A gantry's carriage drags a cable chain along a floor track. This part ties the chain's moving end to the carriage.

Measured from the carriage's front edge and top face, on the chain's centre line:
- The carriage has two M8 threads 71 mm in from the edge, 45 mm to each side.
- The chain is 190 mm wide. Its underside lies level, 229 mm above the top face.
- Two M5 screws come down through the chain's floor 130 mm outside the edge, 45 mm to each side. Nobody can hold a nut beneath them.
- Filled, the chain weighs about 8 kg/m. Allow 150 N down and 150 N along the travel at its screws, in either direction.
- Welding hall, with dust and spatter.
- 200 a year.

The chain's end sits high and outside the carriage, so the part has to step up and lean out. One strip of 6 mm S235 does it with two bends: a foot on the carriage, a riser that leans out 60 mm, and a level top under the chain. It is as wide as the chain, 190 mm. Laser cutting and folding need no tool and no weld.

A window 116 mm wide opens the lower riser and runs on through the bend into the foot, with 14 mm corner radii. Two legs of 37 mm remain, and they are the weakest section. Both loads together bend them with 150 × (0.145 + 0.226) = 56 N m. Over 2 × 37 × 6² / 6 = 444 mm³ that is 125 MPa, about half the yield strength.

The M5 holes are tapped in the sheet, since no nut can be held there. The foot has plain 9 mm holes for its M8 screws.

The model, in build123d:

```python
"""Track chain arm. An open frame that leans out over the carriage's edge; its window runs on through the bend into the foot.
X points inward from 15 mm inside the carriage's front edge, Y up from its top face; Z runs across, with the chain's centre line at 95."""

from collections import namedtuple
from build123d import *

UP = (0, 0, 1)
AHEAD = (1, 0, 0)
LEFT = (0, 1, 0)
HANGING = (Align.CENTER, Align.CENTER, Align.MAX)


def facing(at, way=UP, across=None):
    """The place of a face at `at` that looks along `way`."""
    return Plane(at, across or (LEFT if way[0] else AHEAD), way).location


def grid(face, xs, ys=(0,)):
    return [face * Pos(x, y) for x in xs for y in ys]


def lifted(places, height):
    return [place * Pos(0, 0, height) for place in places]


def both(size):
    return -size / 2, size / 2


CLEAR = {3: 3.4, 4: 4.5, 5: 5.5, 6: 6.6, 8: 9, 10: 11, 12: 13.5, 16: 18}
DECK_Z = 150
CHAIN_X = 2315
TRAY_LENGTH = 3500
TRAY_SHEET = 4
TRAY_BEARER = (5, 25, TRAY_LENGTH)
TRAY_Z = DECK_Z + TRAY_BEARER[1]
Chain = namedtuple("Chain", "width height radius link fixed moving sag")  # the runs' lengths from the bend, and how far the upper one falls to its end
X_CHAIN = Chain(190, 50, 165, 80, 3200, 800, 0)
CHAIN_END = 30
CHAIN_SCREWS = both(90)
X_CHAIN_AT = facing((CHAIN_X, -2350, TRAY_Z + TRAY_SHEET), UP, LEFT)
CHAIN_ARM_SHEET = 6
X_ARM_WIDTH = 190
X_ARM_WINDOW = (116, 142)
X_ARM_SILL = 30
X_ARM_CORNER = 14
X_CHAIN_ARM_FOLD, X_ARM_AT = [(80, 3), (0, 3), (-60, 226), (-190, 226)], facing((CHAIN_X - X_ARM_WIDTH / 2, -1435, 280), AHEAD)
X_ARM_SCREWS = grid(X_ARM_AT * facing((56, 0, X_ARM_WIDTH / 2), LEFT), (0,), CHAIN_SCREWS)


def rectangle(xs, ys, radius=0):
    with BuildSketch() as plan:
        with Locations((sum(xs) / 2, sum(ys) / 2)):
            Rectangle(xs[1] - xs[0], ys[1] - ys[0])
        if radius:
            fillet(plan.vertices(), radius)
    return plan.sketch


def block(xs, ys, zs, at=Pos(), radius=0, taper=0, mode=Mode.ADD):
    """A rectangle with round corners, raised from the first height to the second."""
    extrude(at * Pos(0, 0, zs[0]) * rectangle(xs, ys, radius), zs[1] - zs[0], taper=taper, mode=mode)


def holes(places, d, depth):
    with Locations(*places):
        Cylinder(d / 2, depth, align=HANGING, mode=Mode.SUBTRACT)


def within(frame, places):
    """Places as the piece that stands at `frame` sees them."""
    return [frame.inverse() * place for place in places]


def folded(line, thickness, width):
    """Sheet bent along a middle line in XY, with an inner radius of 1.5 thicknesses, from z = 0 to `width`."""
    with BuildSketch() as edge:
        with BuildLine():
            FilletPolyline(*line, radius=2 * thickness)
        trace(line_width=thickness)
    extrude(edge.sketch, width, dir=UP)


def chain_screws(chain, at):
    """Where the chain's fixed and moving ends are screwed down."""
    return [grid(at * Pos(length - CHAIN_END, 0, z), (0,), CHAIN_SCREWS) for length, z in ((chain.fixed, 0), (chain.moving, 2 * chain.radius - chain.sag))]


def chain_arm(fold, width, at, foot_screws, end_screws):
    folded(fold, CHAIN_ARM_SHEET, width)
    holes(within(at, lifted(foot_screws, CHAIN_ARM_SHEET)), CLEAR[8], CHAIN_ARM_SHEET)
    holes(within(at, end_screws), 5, CHAIN_ARM_SHEET)


(width, height), (_, root, top, _) = X_ARM_WINDOW, map(Vector, X_CHAIN_ARM_FOLD)
middle = root + (0, 0, X_ARM_WIDTH / 2)
with BuildPart() as arm:
    chain_arm(X_CHAIN_ARM_FOLD, X_ARM_WIDTH, X_ARM_AT, X_ARM_SCREWS, chain_screws(X_CHAIN, X_CHAIN_AT)[1])
    for way, reach in ((top - root, height), (Vector(AHEAD), X_ARM_SILL)):
        block((-30, reach), both(width), both(2 * CHAIN_ARM_SHEET + 2), Plane(middle, way, way.cross(Vector(UP))).location, radius=X_ARM_CORNER, mode=Mode.SUBTRACT)

result = arm.part
```
